Three terminals of a tap changer feed 200 A each into one conductor that runs round an insulating cylinder, and a single lead takes the 600 A away. I need that conductor. Angles start at the middle of a splice plate, which lies inside the conductor and joins its ends with M6 screws at ±7.5°. Copper straps, 26 mm wide with flat outer faces 255 mm from the axis, are brazed inside it at 51°, 171° and 291°. The lead has a palm with two M10 holes 32 mm apart, centred at 186°. The cylinder is 466 mm outside. The conductor is at 72.5 kV in oil, so sharp edges would start discharges. Keep it under 3.5 A/mm². We make 300 a year.

The current splits both ways round the ring. The heavier side of the lead carries 200 x (345 + 225 + 105) / 360 = 375 A. A flat bar of 33 x 5 mm has 110 mm² left beside an 11 mm hole, which gives 3.4 A/mm² there and 2.3 elsewhere.

I take copper bar with edges already rounded to 1 mm and roll it to a hoop. Cutting a ring from plate would waste nearly all the copper. The ends stop 1.8 mm apart, and the splice bridges that gap. The cut ends are rounded to 1 mm too, before plating: left square, they would have sharp edges, which the splice leaves open to the oil outside.

The inside radius is 255.35 mm: the corners of a flat strap 26 mm wide lie at √(255² + 13²) = 255.33 mm, so the straps just fit, with a thin gap for the braze. Two 6.6 mm holes take the splice's screws and two 11 mm holes the lead's. It is silver plated after brazing.

The model, in OpenSCAD:

```openscad
// Output band.

$fn = 96;

PALM_PITCH = 32;
M6_HOLE = 6.6;
M10_HOLE = 11;
BAND_H = 33;
BAND_R = 255.35;
BAND_T = 5;
BAND_JOINT = -111;
BAND_SCREW_TURN = 7.5;
BAND_TAKE_OFF = 75;
BAND_EDGE_R = 1;  // round-edged bar, against discharges
BAND_ARC = [0.2, 359.8];
END_TURN = BAND_EDGE_R / BAND_R * 180 / PI;  // what the rounding of a cut end takes up, in degrees
BOTH = [1, -1];
eps = 0.01;

BAND_HOLES = [
    for (way = BOTH) [M6_HOLE, way * BAND_SCREW_TURN],
    for (way = BOTH) [M10_HOLE, BAND_TAKE_OFF - BAND_JOINT + way * PALM_PITCH / 2 / BAND_R * 180 / PI]  // for the output lead
];

// A place whose own z points outward and whose own x points down.
module radial(r, angle = 0, z = 0, side = 0) {
    rotate([0, 0, angle]) translate([r, side, z]) rotate([0, 90, 0]) children();
}

// A hole from its place inward.
module drill(d, depth) {
    translate([0, 0, -depth]) cylinder(d = d, h = depth + eps);
}

module bar_section() {
    translate([BAND_R + BAND_EDGE_R, BAND_EDGE_R])
        offset(r = BAND_EDGE_R, $fn = 24)
            square([BAND_T - 2 * BAND_EDGE_R, BAND_H - 2 * BAND_EDGE_R]);
}

// A cut end, rounded like the bar's long edges. Half of it lies inside the bar.
module bar_end() {
    hull()
        for (r = [BAND_R + BAND_EDGE_R, BAND_R + BAND_T - BAND_EDGE_R], z = [BAND_EDGE_R, BAND_H - BAND_EDGE_R])
            translate([r, 0, z]) sphere(r = BAND_EDGE_R, $fn = 24);
}

module output_band() {
    difference() {
        union() {
            rotate([0, 0, BAND_ARC[0] + END_TURN])
                rotate_extrude(angle = BAND_ARC[1] - BAND_ARC[0] - 2 * END_TURN, $fn = 360)
                    bar_section();
            for (angle = [BAND_ARC[0] + END_TURN, BAND_ARC[1] - END_TURN])
                rotate([0, 0, angle]) bar_end();
        }
        for (hole = BAND_HOLES)
            radial(BAND_R + BAND_T, hole[1], BAND_H / 2) drill(hole[0], 7);
    }
}

output_band();
```
